A motor shaft and the pump shaft that hangs below it meet end to end and must turn as one at 3,300 rpm. Both are 5.98 mm in diameter, each with a flat 2.5 mm from the axis over its last 7 mm. The torque is 0.05 N m, and the pump may pull along the axis with up to 85 N. The motor's bearings locate both shafts; the pump shaft has only a loose guide near its lower end. From the meeting point, the motor's housing begins 10.5 mm above and a loose sealing ring lies 10 mm below; a fixed 20 mm hole surrounds the shaft from 6 to 8.5 mm below. Vapour from a hot bath may reach it. One goes into each of 2,000 units a year.

Since only the motor's bearings locate the pump shaft, the joint has to be rigid; a flexible one would let the shaft swing. A plain sleeve does this, turned from stainless 304 because of the vapour.

The 6 mm bore leaves 0.02 mm on the shafts and keeps them in line over 9 mm each. The length of 18 mm leaves 1.5 mm to the motor's housing and 1 mm to the sealing ring, which therefore can't climb the shaft. At 16 mm diameter it clears the fixed hole by 2 mm a side.

Two M4 set screws, 4.5 mm either side of the middle, press on the flats. The wall is 5 mm thick, enough for a 5 mm screw that ends below the surface. Tightened to about 0.8 N m, a screw presses with some 1,000 N. Friction on both sides of the shaft then holds about 300 N against the 85 N pull, and the flat carries the torque. Both screws go in with thread-locker, since so short a screw can shake loose and the pump shaft hangs on one alone.

The part in OpenSCAD (millimetres):

```openscad
// Coupling.

$fn = 96;

SHAFT_BORE = 6;
COUPLING_D = 16;
COUPLING_L = 18;

// Cylinders along +y from the axis, to cut holes with: to a depth.
module pins(points, d, depth) {
    for (p = points)
        translate([p[0], 0, p[1]])
            rotate([-90, 0, 0])
                cylinder(d = d, h = depth);
}

module turned(outline, bore) {
    rotate_extrude()
        polygon(concat(
            [[bore / 2, outline[0][1]]],
            outline,
            [[bore / 2, outline[len(outline) - 1][1]]]
        ));
}

// The outline of a round bar with chamfered ends.
function bar(d, low, high, edge = 0.4) = [
    [d / 2 - edge, low],
    [d / 2, low + edge],
    [d / 2, high - edge],
    [d / 2 - edge, high]
];

module coupling() {
    difference() {
        turned(bar(COUPLING_D, -COUPLING_L / 2, COUPLING_L / 2), SHAFT_BORE);
        pins([[0, -COUPLING_L / 4], [0, COUPLING_L / 4]], 4, COUPLING_D);
    }
}

coupling();
```
